Two castors under a driverless carrier share a sprung frame that swings a few degrees about a cross axis. One of these parts holds the pivot pin on each side. Datum: the pivot's centre.

- Stands on a steel floor plate, 8 thick, whose top is 27 mm below the pivot.
- Pin: ISO 7379 shoulder screw, shoulder 10 x 16, thread M8 x 13. It enters from outside the vehicle.
- The pin carries a spherical bearing 9 wide, its middle 6 mm outside this part's outer face.
- A steel gusset stands 36 mm inside that face. The floor plate ends 42 mm behind the pivot.
- Load at the bearing: 600 N along the vehicle and 420 N up or down.
- Dry floor dust; coated with the chassis. 240 a year.

The thread decides the thickness. The pin screws straight into the part, with no nut to reach on the inner side. The neck under its shoulder takes about 3 mm, so 12 mm of plate leaves M8 about 9 mm of thread in hold, 1.1 diameters, which is enough for these loads.

The lug is laser-cut from S235, drilled and tapped, and welded to the floor plate. Its foot is 48 mm long for the weld and it narrows to 24 at the top, with corners of R10, 14 mm above the pivot.

Strength is no concern. The 600 N acts 27 mm above the plate, a moment of 16 N m along a foot 48 long and 12 thick: 16,200 / 4,608 = 3.5 N/mm². The 420 N acts 12 mm outside the plate's middle and adds 5,040 / 1,152 = 4.4. The shape is symmetrical, so one piece serves both sides.

The part in build123d (millimetres):

```python
"""Pivot lug. Stands on a floor plate and carries one side of the castors' frame. The origin is on the pivot's axis, in the inner face; y is up and z points out of the vehicle, so the pivot's centre is at z = 18."""

import math
from build123d import *

LUG_T = 12
PLATE_T, BASE_Z = 8, 30  # plates of the weldment and the underside of the lowest
PIVOT_Z = 65


def outline(*corners):
    """A face through corners (x, y) or (x, y, radius)."""
    points, marks = [Vector(*c[:2]) for c in corners], []
    for k, corner in enumerate(corners):
        here, radius = points[k], corner[2] if len(corner) > 2 else 0
        a, b = (points[k - 1] - here).normalized(), (points[(k + 1) % len(points)] - here).normalized()
        half = math.acos(max(-1, a.dot(b))) / 2
        reach = radius / math.tan(half)
        marks.append((here + a * reach, here + (a + b).normalized() * radius * (1 / math.sin(half) - 1), here + b * reach) if radius else (here, here))
    edges = [Edge.make_three_point_arc(*m) for m in marks if len(m) == 3]
    edges += [Edge.make_line(marks[k - 1][-1], m[0]) for k, m in enumerate(marks) if (marks[k - 1][-1] - m[0]).length > 1e-6]
    face = Face(Wire(edges))
    return face if face.normal_at().Z > 0 else -face


def mirrored(*corners):
    """The corners of a right half, followed by those of the left."""
    return [*corners, *[(-c[0], *c[1:]) for c in reversed(corners)]]


with BuildPart() as lug:
    extrude(outline(*mirrored((24, BASE_Z + PLATE_T - PIVOT_Z), (12, 14, 10))), LUG_T)
    Hole(8 / 2)  # M8

result = lug.part
```
